Four hydraulic hoses run up beside an excavator's boom and need one fixed point on the way.

- A bought clamp block, 24 mm along the hoses, 76 mm across them and 16 mm thick, holds all four. One M6 × 25 screw through its middle fixes it.
- Measured from the boom's side face, the screw is 44 mm out.
- The hoses lie 15 and 28 mm to each side of the screw.
- The part joins the boom's painted steel side plate.
- As the arm moves, the hoses pull with up to 300 N together, in any direction.
- Rain, mud, vibration.
- 40 a year.

A flat tongue under the clamp is enough. It is 24 mm wide, like the block, and 85 mm long: 44 mm from the boom to the screw and 41 mm beyond, 3 mm past the block's end, so the plastic is supported over its length.

The worst pull is square to the plate at the outermost hose, 72 mm from the weld. At 8 mm thick the section modulus is 24 × 8² / 6 = 256 mm³, and 300 N × 72 mm gives 84 MPa. That is modest for S355 and its weld.

The thickness also holds the thread. The screw reaches 9 mm beyond the block, so it fills all 8 mm of a tapped M6 hole and no nut is needed behind. The blank is laser cut, tapped, welded to the boom by its square end and coated with it. The free corners have a 3 mm radius.

The model, in build123d:

```python
"""Hose lug. The origin is on the screw's axis, in the face away from the clamp; the boom's side face is at y = -44."""

import math
from build123d import *

CROSS_T = 8
NARROW, WIDE, BROAD = 62, 90, 134  # lengths of the machine's pivot bosses; only NARROW is used here
FORK = {NARROW: 34, WIDE: 48, BROAD: 70}  # half the gap between the plates round each boss; the boom's side plates have the first, 34 from its middle
CHEEK_T = 6
BOOM_CLAMP_Y = 84


def outline(corners):
    """A face inside corners (x, y) or (x, y, radius)."""
    with BuildSketch() as face:
        points = [c[:2] for c in corners]
        area = sum(a[0] * b[1] - b[0] * a[1] for a, b in zip(points, points[1:] + points[:1]))
        Polygon(*(points if area > 0 else points[::-1]), align=None)
        for x, y, radius in (c for c in corners if len(c) == 3):
            fillet(min(face.vertices(), key=lambda v: math.hypot(v.X - x, v.Y - y)), radius)
    return face.sketch


HOSE_CLAMP = (24, 76, 16)

half, end, reach = HOSE_CLAMP[0] / 2, HOSE_CLAMP[1] / 2 + 3, BOOM_CLAMP_Y - FORK[NARROW] - CHEEK_T
with BuildPart() as lug:
    with BuildSketch():
        add(outline([(-half, -reach), (half, -reach), (half, end, 3), (-half, end, 3)]))
        Circle(6 / 2, mode=Mode.SUBTRACT)
    extrude(amount=CROSS_T)

result = lug.part
```
